- Holds a photoelectric sensor behind a gripper jaw, so that it sees a battery pack through the jaw.
- Datum: the sensor's axis at the jaw's flat back face.
- Jaw: 10 mm plate with a 38 mm hole on the axis and M4 threads 30 mm to each side, level with it. On one side, another opening starts 49 mm from the axis.
- In front, a rubbery pad has a 14 mm hole for the beam; its height may be 1.5 mm out.
- Sensor: M12 x 1 thread, 50 mm long, 25 g, held by two thin nuts 18 mm across flats. Its lens must sit 9 mm ahead of the datum face.
- Load: the sensor and its lead only.
- 60 a year.

With almost no load, this should be the cheapest flat piece that bridges the 38 mm hole. I laser cut it from 3.04 mm 5052-H32 sheet, with no bends, and tumble the edges. It stays bare.

The strap is 74 mm long, so its end stops 12 mm short of the neighbouring opening. At 28 mm wide it gives the nuts a full seat: they measure 20.8 mm over the corners.

The sensor goes through a 12.5 mm hole and is clamped by a nut on each side. Turning the nuts sets the lens's depth, and the front nut sits inside the jaw's hole.

The pad's 14 mm hole leaves only 1 mm to spare around the 12 mm sensor behind it, while the pad may be 1.5 mm out. So the screw holes are upright slots that let the strap move 2 mm up or down before it is tightened.

CAD program (build123d, mm):

```python
"""Sensor strap."""

from functools import cache
from build123d import *

REAR = (0, 1, 0)
SIDES = (-1, 1)
CLEARANCE = {4: 4.5, 5: 5.5, 6: 6.6, 8: 9, 10: 11}
EYE_D = 12
STRAP_L, STRAP_W, STRAP_T, STRAP_R, STRAP_SLOT, STRAP_HOLE = 74, 28, 3.04, 3, 4, EYE_D + 0.5
STRAP_SCREWS = [(s * 30, STRAP_T, 0) for s in SIDES]


@cache
def make_sensor_strap():
    with BuildPart() as strap:
        with BuildSketch(Plane.XZ):
            RectangleRounded(STRAP_L, STRAP_W, STRAP_R)
            Circle(STRAP_HOLE / 2, mode=Mode.SUBTRACT)
            with Locations(*[(x, z) for x, _, z in STRAP_SCREWS]):
                SlotCenterToCenter(STRAP_SLOT, CLEARANCE[4], rotation=90, mode=Mode.SUBTRACT)
        extrude(amount=STRAP_T, dir=REAR)
    return strap.part


result = make_sensor_strap()
```
